In a robot's two largest joints, this part carries the gear's torque to the next link. Measure from that link's shoulder toward the gear.

- Next link: Ø137.9 spigot, 18 long, bored Ø122 and chamfered 1 mm at its end, shoulder Ø150; sixteen M5 radial holes at 11.5 mm, the first at 11.25°; Ø4 dowels at 0° and 90° for angle only. A band 12 wide, seat Ø147, covers the screws from 5.5 mm.
- Gear: a Ø109.96 ring whose face lies at 26.5 mm; sixteen M5 screws on Ø100 clamp it, their heads on the link's side.
- Joint's housing, which turns about this part: its end face is at 19 mm, with a Ø144 bore that a 1.5 mm chamfer opens to Ø147 at the face. A 136 × 144 lip seal sits at 23 to 27 mm.
- A Ø19.95 cable tube is bonded in the centre.
- Peak: 450 N m of torque, or of tilting.
- Grinding dust outside, grease inside. 800 a year.

Socket, seal track and gear pilot must run true to one another, so this is a turned part, in 6061-T6. Sixteen axial holes for the gear's screws, sixteen radial holes and two dowel slots follow in a jig.

The web is 8 mm thick. The worst of its screws carries 4 × 450 / (16 × 0.1) = 1.1 kN from tilting. A recess 3 mm deep centres the gear ring. Outside it runs the Ø136 journal, hard anodised because a lip would wear a groove in bare aluminium. A cone at its end leads the seal on.

In front of the seal the rim is Ø143.5, which leaves 0.25 mm to the housing's bore and keeps coarse dust from the lip. Between web and socket the neck is 4 mm thick; tilting shears it with 450,000 / (π × 68² × 4) = 8 MPa. That is 31 N per mm of its round, and as the middle of the socket's wall lies 3.25 mm farther out, it also bends the neck with 31 × 3.25 × 6 / 4² = 38 MPa. 6061-T6 yields at 240 MPa or more, so the neck holds. The flange's outer face stops at 18.5 mm, 0.5 short of the housing. The slots are 5 mm along the axis, so the shoulder alone sets the length.

CAD program (CadQuery, mm):

```python
"""Large output flange. Flange sealant under it and on its screws keeps the gear's grease from the harness.
The link's shoulder lies at z = -96, and z runs toward the gear."""

import cadquery as cq

RUNNING_GAP = 0.5  # between a housing and its output flange
LEAD = 0.5  # lead-in chamfer
LIP_LEAD = (0.5, 1.4)  # the cone of 20 degrees that leads a shaft into a lip seal: its step and length
NOSE_LEAD = 1.5  # leads the output seal into a housing; the output flange follows it with a cone that thickens its neck
EDGE = 0.3  # broken edge
SEAM_EDGE = 1  # chamfer on each side of a joint's seam
BAND_LIP = 1  # keeps a band in its groove
CLEAR = {2: 2.4, 2.5: 2.9, 3: 3.4, 4: 4.5, 5: 5.5, 10: 11}
SUNK_HEAD = {3: (6.72, 2), 4: (8.96, 2.5), 5: (11.2, 3)}  # ISO 10642: head, key
SUNK_BELOW = 0.25  # countersunk heads and dowels under the floor of the band's groove
SEAM_DOWEL_ANGLES = (0, 90)
DOWEL_SLOT = (5, 4.02)  # in the socket, along the axis and across: the dowels only clock a seam, and its shoulder alone sets its length

# A spigot in a socket, clocked by two radial dowels and held by radial countersunk screws.
# Flange sealant closes the shoulder, a black band the screws.
d = 150
rim = 5.5  # from the seam to the band
band = 12
groove = 1.5
spigot = 138
screw = 5
screws = 16
screws_at = rim + band / 2
depth = rim + band + BAND_LIP

OUTPUT_SEAL_HIGH = 4
WEB_PLAY, SPLINE_PILOT = 0.25, 3  # the narrow gap in front of the output seal keeps grinding dust from its lip

tube = 20

# Heights count from the axis of the side port.
nose = -77
journal = 136  # on which the output seal runs
web = 8
spline_d = 110
spline_circle = 100
spline_screws = 16

nose_bore = journal + 2 * OUTPUT_SEAL_HIGH
z_web = nose - RUNNING_GAP
z_seam = z_web - depth
z_disc = z_web + web / 2
z_spline = z_web + web


def section(*corners):
    """Half section of a round piece, from corners (r, z) or (r, z, chamfer)."""
    points = []
    for before, corner, after in zip(corners[-1:] + corners[:-1], corners, corners[1:] + corners[:1]):
        here = cq.Vector(*corner[:2])
        if len(corner) > 2:
            points += [here + (cq.Vector(*other[:2]) - here).normalized() * corner[2] for other in (before, after)]
        else:
            points.append(here)
    return cq.Workplane("XZ").polyline(points).close()


def revolve_alone(sketch):
    return sketch.revolve(360, (0, 0, 0), (0, 1, 0))


def socket_corners(z, edge):
    """The outside of a socket whose mouth is at z, up to the lip behind the band."""
    r, floor = d / 2, d / 2 - groove
    return ((spigot / 2, z, LEAD), (r, z, edge), (r, z + rim), (floor, z + rim), (floor, z + rim + band), (r, z + rim + band))


def output_flange_section():
    r, neck, bore = nose_bore / 2 - WEB_PLAY, journal / 2, tube / 2
    top, (step, cone) = z_spline + SPLINE_PILOT, LIP_LEAD
    return section(
        *socket_corners(z_seam, SEAM_EDGE),
        (d / 2, z_web), (r + NOSE_LEAD, z_web), (r, z_web + NOSE_LEAD), (r, z_disc, EDGE),
        (neck, z_disc), (neck, top - cone), (neck - step, top),
        (spline_d / 2, top, LEAD), (spline_d / 2, z_spline),
        (bore, z_spline, EDGE), (bore, z_web, EDGE), (spigot / 2, z_web, SEAM_EDGE),
    )


part = revolve_alone(output_flange_section())

spline_holes = (
    cq.Workplane("XY", origin=(0, 0, z_web))
    .polarArray(spline_circle / 2, 180 / spline_screws, 360, spline_screws)
    .circle(CLEAR[screw] / 2)
    .extrude(web)
)
part = part.cut(spline_holes)

sink, clear, through = SUNK_HEAD[screw][0] / 2 + SUNK_BELOW, CLEAR[screw] / 2, (spigot - d) / 2
countersunk = (
    revolve_alone(section((0, 0.1), (sink + 0.1, 0.1), (clear, clear - sink), (clear, through), (0, through)))
    .rotate((0, 0, 0), (0, 1, 0), 90)
    .translate((d / 2 - groove, 0, z_seam + screws_at))
)
for k in range(screws):
    part = part.cut(countersunk.rotate((0, 0, 0), (0, 0, 1), 360 * (k + 0.5) / screws))

dowel_slot = (
    cq.Workplane("YZ", origin=(d / 2, 0, z_seam + screws_at))
    .slot2D(*DOWEL_SLOT, 90)
    .extrude(through - 1)
)
for angle in SEAM_DOWEL_ANGLES:
    part = part.cut(dowel_slot.rotate((0, 0, 0), (0, 0, 1), angle))

result = part
```
